A bed actuator pushes its frame through a fork end on the rod, and that fork is your part. Use the pivot's centre as datum, positive toward the rod.

The frame's lug is 6 mm thick and reaches up to 16 mm past the pivot. An M8 bolt runs in two plastic liners, one per cheek. Each liner is 10.3 mm outside for a press fit, with a 16 mm flange whose underside sits 9.5 mm from the fork's middle plane.

The rod is a 22 mm tube. Its end face lies at +19.5 mm, and its M20x1 left-hand internal thread is 11 mm deep. After assembly a bump is staked into the rod's wall 1.9 mm from its end, standing in to 19.3 mm diameter; it must stop the fork unscrewing.

Push is 3,500 N, or 5,100 N if the bed is blocked. The fork also keeps the rod from turning, against up to 5.8 N m. Indoors, wiped clean. Yearly need: 50,000.

Everything here lies on or across one axis, so I turn it from 22 mm bar, the rod's own diameter, then slot and drill it. Free-cutting steel keeps that quick, and nickel plating protects it from wiping.

The slot is 6.2 mm wide and ends at +18 mm, leaving 2 mm beyond the longest lug. A 10.2 mm cross hole gives the liners 0.1 mm of press. Spot faces 20 mm across, 9.5 mm from the middle, give their flanges flat seats on the round bar. 17 mm would clear the flanges, but each face would then stop inside the nose's chamfer and leave a lip, up to 1.1 mm high with a 45° edge, which could cut a hand that wipes the fork. At 20 mm the faces run out through the chamfer and leave no lip, and their sides slope at 45° to keep the rest of the rim blunt. Even at 5,100 N the liners press the holes with only about 40 MPa.

The shoulder at +19.5 mm seats on the rod's end. The stud behind it is 10 mm long: 3 mm of undercut at 18.4 mm, which receives the staked bump, then 7 mm of M20x1 left-hand thread with a chamfered end. The nose stops at −10 mm with a 2 mm chamfer, but that blunts only its outer rim. The slot's outer edges and the shoulder's rim would stay sharp, so I break them by 0.3 mm at 45° before plating.

CAD program (CadQuery, mm):

```python
"""Front clevis."""

import cadquery as cq

FRONT_PIN_X = -136.5
ROD_X = -117
ROD_D = 22
ROD_THREAD = 20
CLEVIS_NOSE, CLEVIS_CHAMFER, SLOT_W, SLOT_BACK, EYE_D = 10, 2, 6.2, 18, 10.2  # the slot takes a 6 mm frame lug
SHANK_L, RELIEF_D, RELIEF_L = 10, 18.4, 3
BUSH_FLANGE_D = 16
SPOT_PLAY = 4  # runs each spot face out through the nose's chamfer, so that no lip is left
SPOT_Z = 9.5
EDGE = 0.3  # break of the outside edges, before plating


def turned(*outline):
    """A body of revolution about z from (diameter, z) corners."""
    return (
        cq.Workplane("XZ")
        .polyline([(d / 2, z) for d, z in outline])
        .close()
        .revolve(360, (0, 0), (0, 1))
    )


def slot_breakers():
    """V cutters that break the slot's outer edges: across the nose, down its chamfer, along the bar and at the floor's ends."""
    bar, nose = ((d**2 - SLOT_W**2) ** 0.5 / 2 for d in (ROD_D, ROD_D - 2 * CLEVIS_CHAMFER))  # where the slot's walls end
    slant = (nose + CLEVIS_NOSE) / 2**0.5
    top = SLOT_BACK + ROD_D / 2 + EDGE
    behind = turned((0, SLOT_BACK), (ROD_D - 2 * EDGE, SLOT_BACK), (2 * ROD_D, top), (0, top))  # the bar behind the slot's floor stays
    return [
        cq.Workplane("XZ", origin=(0, ROD_D, 0))
        .polyline([(0, 0), (ROD_D, -ROD_D), (-ROD_D, -ROD_D)])
        .close()
        .extrude(2 * ROD_D)
        .translate((0, 0, SLOT_W / 2 + EDGE - reach))
        .rotate((0, 0, 0), (1, 0, 0), turn)
        .cut(behind)
        for turn, reach in ((0, CLEVIS_NOSE), (45, slant), (-45, slant), (90, bar), (-90, bar))
    ]


def clevis(flange_d, *shank):
    """A slotted eye, spot-faced for its liners' flanges, with its pin along x through the origin; the shank follows toward +z."""
    body = turned((0, -CLEVIS_NOSE), (ROD_D - 2 * CLEVIS_CHAMFER, -CLEVIS_NOSE), (ROD_D, CLEVIS_CHAMFER - CLEVIS_NOSE), *shank)
    slot = (
        cq.Workplane("XY")
        .workplane(offset=SLOT_BACK)
        .rect(SLOT_W, 2 * ROD_D)
        .extrude(-SLOT_BACK - CLEVIS_NOSE)
    )
    eye = cq.Workplane("YZ").circle(EYE_D / 2).extrude(ROD_D, both=True)
    body = body.cut(slot).cut(eye)
    for breaker in slot_breakers():
        body = body.cut(breaker)
    for way in (1, -1):
        spot_r = (flange_d + SPOT_PLAY) / 2
        # 45-degree sides leave the spot face a blunt rim
        spot = cq.Solid.makeCone(spot_r, spot_r + ROD_D, ROD_D, cq.Vector(way * SPOT_Z, 0, 0), cq.Vector(way, 0, 0))
        body = body.cut(spot)
    return body


seat = ROD_X - FRONT_PIN_X

result = clevis(BUSH_FLANGE_D, (ROD_D, seat - EDGE), (ROD_D - 2 * EDGE, seat), (RELIEF_D, seat), (RELIEF_D, seat + RELIEF_L), (ROD_THREAD, seat + RELIEF_L),
                (ROD_THREAD, seat + SHANK_L - 0.8), (RELIEF_D, seat + SHANK_L), (0, seat + SHANK_L))
```
